This part closes the far end of a screw-driven stage and carries the screw's floating bearing. Sizes run from the rail's underside (z), its centreline (x) and its end face (y, outward).

The bearing is a 6001, 28 mm outside and 8 wide, on x = 0, z = 32, with its inner face at y = 0. The screw's tail runs through it to y = 12 and carries a circlip about 19 mm across, which is fitted from outside. The rail offers M4 threads at x = ±38, z = 6 and 20, and 4 mm dowels at x = ±36, z = 13 that stand out 4 mm. The dowels must put the bearing on the axis.

A urethane stop with a 4.3 mm stem, 7 long, goes in at x = -17, z = 40.5, and may push outward with 2,082 N. An optional cover lands at z = 59 on two M3 screws, 74 apart at y = 6.5. Nothing may stand beyond y = 15 or z = 62. Quantity: 400 a year.

A plate 13 mm thick hides the screw's tail with 1 mm to spare. I mill it from 6061-T6, which is light and quick to cut, and anodise it. The seat, dowel holes and outline are cut in one set-up, so they stay true to each other.

The seat is 27.98 mm for a press fit and 8 deep. Behind it a 24 mm opening leaves a shoulder for the outer ring and room to fit the circlip.

The left dowel hole is round, 4.02 mm. The right one is a slot, 4.04 high and 4.4 long, so it sets the height without fighting the spacing.

The lower corners are cut back to 7.5 mm. With a 1.2 mm washer and a 4 mm head, the screws end at 12.7, inside the plate. The stop's hole is 4 mm, so the stem grips by 0.3. At full push the upper screw nearer the stop takes 2,082 × 0.72 × 38 / 18.2 = 3,130 N, or 356 MPa.

The model, in FreeCAD:

```python
"""End plate."""

import FreeCAD as App
import Part
from FreeCAD import Vector

AXIS_Z = 32  # the screw, above the rail's base
EDGE = 0.5
LEAD_IN = 0.3
PITCH = {2.5: 0.45, 3: 0.5, 4: 0.7, 5: 0.8, 6: 1}
CLEARANCE = {2.5: 2.9, 3: 3.4, 4: 4.5, 5: 5.5, 6: 6.6}
TAP_ROOM = 2  # pitches of drilled hole under a thread
END_SCREW = 4
END_SCREW_X = 38
END_SCREW_ZS = (6, 20)
DOWEL_D = 4
DOWEL_SLIP_D, REAM_STOCK = 4.02, 0.2  # reamed: the dowels hold the bearing's seat on the screw's axis
DOWEL_SLOT_W, DOWEL_SLOT_L = 4.04, 4.4  # the right-hand dowel stands in a slot and sets the height only
DOWEL_X = 36
DOWEL_Z = 13
TAIL_BEARING = (12, 28, 8, 17.1)  # 6001
FOOT_Z = 2
CORNER_R = 3.5
HEAD_W, HEAD_TOP, HEAD_STEP_Z, HEAD_STEP_H = 82, 59, 46, 1.5  # the plate's narrower top
COVER_SCREW, COVER_SPAN, COVER_INSET, COVER_THREAD_L = 3, 74, 6.5, 8
PLATE_W, PLATE_T = 85, 13
REBATE_X, REBATE_Z, REBATE_R, PLATE_EAR_T = 32, 26, 5, 7.5
TAIL_SEAT_D, TAIL_OPENING = 27.98, 24  # 28 N7, a press fit for the 6001
STEM_HOLE_D = 4
STEM_HOLE_L = 11
NIPPLE_AT = (17, 40.5)
BUMPER_AT = (-NIPPLE_AT[0], NIPPLE_AT[1])  # the urethane stop

INWARD = Vector(0, 1, 0)  # from the rail face into the plate
DOWN = Vector(0, 0, -1)


def both_sides(*points):
    return [(side * x, *rest) for x, *rest in points for side in (1, -1)]


END_HOLES = both_sides(*[(END_SCREW_X, z) for z in END_SCREW_ZS])
DOWEL_HOLES = both_sides((DOWEL_X, DOWEL_Z))


def front(x, z):
    """A point on the face that looks toward the rail (-y)."""
    return Vector(x, 0, z)


def symmetric(half):
    return [*half, *[(-x, *rest) for x, *rest in reversed(half)]]


def countersunk(place, direction, radius, mouth, depth):
    """A blind hole with a 90 degree mouth, as a tool to cut with."""
    hole = Part.makeCylinder(radius, depth, place, direction)
    return hole.fuse(Part.makeCone(mouth, radius, mouth - radius, place, direction))


def tapped(places, size, length):
    """Blind threads with a chamfered mouth, as tools to cut with."""
    core, deep = (size - PITCH[size]) / 2, length + TAP_ROOM * PITCH[size]
    tools = []
    for place in places:
        tools.append(countersunk(place, DOWN, size / 2, size / 2 + LEAD_IN, length))
        tools.append(Part.makeCylinder(core, deep, place, DOWN))
    return tools


def end_outline(width):
    """(x, z) round the plate."""
    side, head = width / 2, HEAD_W / 2
    return symmetric([(side, FOOT_Z), (side, HEAD_STEP_Z), (head, HEAD_STEP_Z + HEAD_STEP_H), (head, HEAD_TOP - EDGE), (head - EDGE, HEAD_TOP)])


def end_blank(width):
    points = [front(x, z) for x, z in end_outline(width)]
    blank = Part.Face(Part.makePolygon(points + points[:1])).extrude(INWARD * PLATE_T)
    corners = [
        e for e in blank.Edges
        if abs(abs(e.CenterOfMass.x) - HEAD_W / 2) < 0.01
        and abs(e.CenterOfMass.z - HEAD_STEP_Z - HEAD_STEP_H) < 0.01
    ]
    blank = blank.makeFillet(CORNER_R, corners)
    return blank.makeChamfer(EDGE, [e for e in blank.Edges if e.BoundBox.YLength < 1])


def rebate(x):
    depth = PLATE_T - PLATE_EAR_T
    box = Part.makeBox(2 * REBATE_Z, depth, 2 * REBATE_Z, Vector(x - REBATE_Z, PLATE_EAR_T, -REBATE_Z))
    return box.makeFillet(REBATE_R, [e for e in box.Edges if e.BoundBox.YLength > 1])


def dowel_seats():
    """A round hole on the datum side and a slot on the other, in a housing's rail face"""
    hole = Part.makeCylinder(DOWEL_SLIP_D / 2, PLATE_T, front(-DOWEL_X, DOWEL_Z), INWARD)
    r = DOWEL_SLOT_W / 2
    left = DOWEL_X - (DOWEL_SLOT_L - DOWEL_SLOT_W) / 2
    right = DOWEL_X + (DOWEL_SLOT_L - DOWEL_SLOT_W) / 2
    low, high = DOWEL_Z - r, DOWEL_Z + r
    slot = Part.Wire([
        Part.LineSegment(front(left, low), front(right, low)).toShape(),
        Part.Arc(front(right, low), front(right + r, DOWEL_Z), front(right, high)).toShape(),
        Part.LineSegment(front(right, high), front(left, high)).toShape(),
        Part.Arc(front(left, high), front(left - r, DOWEL_Z), front(left, low)).toShape(),
    ])
    return [hole, Part.Face(slot).extrude(INWARD * PLATE_T)]


cover_places = [Vector(x, y, HEAD_TOP) for x, y in both_sides((COVER_SPAN / 2, COVER_INSET))]
threads = tapped(cover_places, COVER_SCREW, COVER_THREAD_L)

plate = end_blank(PLATE_W)
for x, in both_sides((REBATE_X + REBATE_Z,)):
    plate = plate.cut(rebate(x))

plate = plate.cut(countersunk(front(0, AXIS_Z), INWARD, TAIL_SEAT_D / 2, TAIL_SEAT_D / 2 + EDGE, TAIL_BEARING[2]))
plate = plate.cut(Part.makeCylinder(TAIL_OPENING / 2, PLATE_T, front(0, AXIS_Z), INWARD))
for x, z in END_HOLES:
    plate = plate.cut(Part.makeCylinder(CLEARANCE[END_SCREW] / 2, PLATE_T, front(x, z), INWARD))
for x, z in DOWEL_HOLES:
    plate = plate.cut(countersunk(front(x, z), INWARD, (DOWEL_D - REAM_STOCK) / 2, DOWEL_D / 2 + LEAD_IN, PLATE_T))
for seat in dowel_seats():
    plate = plate.cut(seat)
plate = plate.cut(countersunk(front(*BUMPER_AT), INWARD, STEM_HOLE_D / 2, STEM_HOLE_D / 2 + LEAD_IN, STEM_HOLE_L))
for thread in threads:
    plate = plate.cut(thread)

result = plate.removeSplitter()
Part.show(result)
```
